Two pipes on a steam chamber end in a screwed fitting: one carries an upright safety valve, the other a drain cock that lies level. One part should serve both, so we need 1,200 a year.

The pipe is 304 stainless, 16 mm outside and 13 mm inside, with a 1.5 mm wall. The fittings have R1/2 taper threads, 14 mm long, sealed with PTFE tape. They stop with 1.5 mm still showing, and must then be able to turn a little further until their outlet or handle points the right way.

At the drain, a sheet-steel wall stands 29.8 mm beyond the end of the pipe, and the part must stay in front of it. The cock reaches through that wall.

Inside are steam and hot water at up to 0.25 MPa and about 139 °C, tested at 0.33 MPa. The cock's handle takes about 1 N·m. Drained water must not meet a step where the pipe joins.

One end has to take a thin pipe and the other a 1/2 inch pipe thread, in wet steam. I turn it from 304 stainless, which welds to the pipe.

The pipe enters a 16.2 mm bore, 10 mm deep, and stops on a shoulder, which sets its position before welding. Past the shoulder the bore is 13 mm, equal to the pipe's, so there is no step where they meet.

Outside, the pipe end starts at 22 mm diameter and widens to 28 mm over 8 mm. The edge is then 2.9 mm thick beside the 1.5 mm pipe. A full 28 mm edge would be 5.9 mm thick and would draw far more heat from the weld.

The thread is parallel and 16 mm deep. A fitting enters 12.5 mm, and can turn 1.5 mm further before its shoulder meets the socket. At 1.814 mm pitch that is 0.8 of a turn. A fitting that needs more to come into line is taken out and wound with more tape, so that it tightens sooner. The 28 mm outside leaves 3.5 mm of wall round the thread.

Overall it is 38 mm long and reaches 28 mm beyond the pipe, so it clears the sheet wall by 1.8 mm.

CAD program (build123d, mm):

```python
"""Pipe socket. z = 0 is the face where the pipe enters; the pipe's end, from which the brief measures, is at z = 10."""

from math import radians, sin, tan
from build123d import *

G12 = (20.955, 1.814)
G12_CORE = G12[0] - G12[1]
PIPE_D = 16
UNION_L = 38
UNION_SEAT = 10
UNION = [(PIPE_D / 2 + 0.1, 0), (11, 0), (14, 8), (14, UNION_L), (G12[0] / 2, UNION_L), (G12[0] / 2, UNION_L - 16), (G12_CORE / 2, UNION_L - 16), (G12_CORE / 2, UNION_L - 23), (6.5, UNION_L - 23), (6.5, UNION_SEAT), (PIPE_D / 2 + 0.1, UNION_SEAT)]


def path(points, close=False):
    """Straight lines through (x, y), rounded where a point has a radius as its third number."""
    edges, ends = [], [Vector(*p[:2]) for p in points]
    for i, p in enumerate(points):
        if len(p) == 2:
            edges.append([ends[i]])
            continue
        a, b = ((ends[k % len(ends)] - ends[i]).normalized() for k in (i - 1, i + 1))
        half = radians(a.get_angle(b)) / 2
        edges.append([ends[i] + a * p[2] / tan(half), ends[i] + (a + b).normalized() * p[2] * (1 / sin(half) - 1), ends[i] + b * p[2] / tan(half)])
    lines = [Edge.make_line(a[-1], b[0]) for a, b in zip(edges, edges[1:] + edges[:close])]
    return Wire(lines + [Edge.make_three_point_arc(*e) for e in edges if len(e) == 3])


def shape(points):
    return Face(path(points, True))


def turned(profile, mode=Mode.ADD):
    revolve(Plane.XZ * shape(profile), Axis.Z, mode=mode)


with BuildPart() as socket:
    turned(UNION)

result = socket.part
```
